- Closes the top of a truck's white cover on the right, and lets a speaker be heard.
- Datum: truck centre line (x), cover front (y), floor (z).
- Cover wall below it: from (182, 0) slanting to (340, 57.5), then straight back to y 273. That corner has a 5 mm outside radius.
- The wall's top edge supports a surface that is level at z 280 out to x 310, then falls 12 mm by x 340.
- A removable top panel ends at x 181.2, also at z 280.
- Speaker: 48 mm across, bonded underneath at (218, 78) by its rim, which is 38 mm inside.
- People lean on it with a hand. No joint may show.
- 200 a year.

The joints with the wall must vanish under paint, so this is 2 mm DC01, welded along its outer edges and dressed flush. The sheet is soft enough to bend cleanly and stiff enough for a hand.

The surface is one flat and one slope, so a single bend of 22° at x 310 makes it. The outer edge stops 0.2 mm inside the wall's face to leave a place for the weld. The front outer corner is rounded 5 mm to follow the bent wall. The inner edge at x 182 leaves a seam of 0.8 mm to the top panel.

The grille is six arcs, 2.5 mm wide, on radii of 5, 11 and 17 mm. They end 18.25 mm from the centre, just inside the speaker's bonded rim, so no glue shows. Between rings 3.5 mm of sheet remains. The laser cuts them with the outline.

The part in build123d (millimetres):

```python
"""Right shoulder."""

import functools
import math
from build123d import *

HEAD_W, HEAD_D, HEAD_TOP = 680, 273, 280
FRONT_W, CORNER_ANGLE = 364, 20
COVER_T = 2
COVER_BEND = 3
BEVEL_W, BEVEL_DROP = 30, 12
GRILLE_X, GRILLE_Y, GRILLE_RADII, GRILLE_SLOT = 218, 78, (5, 11, 17), 2.5


def polar(radius, angle, centre=(0, 0)):
    return (centre[0] + radius * math.cos(math.radians(angle)), centre[1] + radius * math.sin(math.radians(angle)))


def slope(angle):
    return math.tan(math.radians(angle))


def outline(corners, plane=Plane.XY):
    """A face through corners (x, y) or (x, y, radius), with its normal along the plane's."""
    points = [Vector(c[0], c[1]) for c in corners]
    ends, edges = [], []
    for k, corner in enumerate(corners):
        here = points[k]
        back, ahead = (points[k - 1] - here).normalized(), (points[(k + 1) % len(points)] - here).normalized()
        radius, half = corner[2] if len(corner) > 2 else 0, math.radians(back.get_angle(ahead)) / 2
        leg = radius / math.tan(half)
        ends.append((here + back * leg, here + (back + ahead).normalized() * (radius / math.sin(half) - radius) if radius else None, here + ahead * leg))
    for k, (start, middle, end) in enumerate(ends):
        if (ends[k - 1][2] - start).length > 1e-6:
            edges.append(Edge.make_line(ends[k - 1][2], start))
        if middle is not None:
            edges.append(Edge.make_three_point_arc(start, middle, end))
    face = Face(Wire(edges))
    return plane * (face if face.normal_at().Z > 0 else -face)


def strip(path, thickness, radii, plane=Plane.XY):
    """The section of a bent sheet: its outside runs anticlockwise along path, with these inside radii."""
    points = [Vector(*p) for p in path]
    normals = [Vector(0, 0, 1).cross(b - a).normalized() for a, b in zip(points, points[1:])]
    pairs = zip(normals[:1] + normals, normals + normals[-1:])
    inside = [p + (m + n) * (thickness / (1 + m.dot(n))) for p, (m, n) in zip(points, pairs)]
    radii = [0, *radii, 0]
    return outline([*((p.X, p.Y, r and r + thickness) for p, r in zip(points, radii)), *((p.X, p.Y, r) for p, r in zip(inside[::-1], radii[::-1]))], plane)


CORNER_Y = (HEAD_W - FRONT_W) / 2 * slope(CORNER_ANGLE)
BEVEL_X, BEVEL_ANGLE = HEAD_W / 2 - BEVEL_W, math.degrees(math.atan2(BEVEL_DROP, BEVEL_W))


@functools.cache
def make_right_shoulder():
    inner, outer = FRONT_W / 2, HEAD_W / 2 - 0.2
    with BuildPart() as shoulder:
        extrude(strip([(outer, HEAD_TOP - (outer - BEVEL_X) * slope(BEVEL_ANGLE)), (BEVEL_X, HEAD_TOP), (inner, HEAD_TOP)], COVER_T, [COVER_BEND], Plane.XZ), -HEAD_D)
        extrude(outline([(inner, 0), (HEAD_W / 2, CORNER_Y), (HEAD_W / 2, HEAD_D), (inner, HEAD_D)]), HEAD_TOP, mode=Mode.INTERSECT)
        fillet(shoulder.edges().sort_by_distance((outer - 0.4, CORNER_Y - 1, HEAD_TOP - BEVEL_DROP - 1)).filter_by(lambda edge: edge.length < 2 * COVER_T)[0], COVER_BEND + COVER_T)
        with BuildSketch(Plane.XY.offset(HEAD_TOP)):
            for radius in GRILLE_RADII:
                for start in (-45, 135):
                    SlotArc(Edge.make_three_point_arc(*(polar(radius, start + a, (GRILLE_X, GRILLE_Y)) for a in (0, 45, 90))), GRILLE_SLOT)
        extrude(amount=-COVER_T, mode=Mode.SUBTRACT)
    return shoulder.part


result = make_right_shoulder()
```
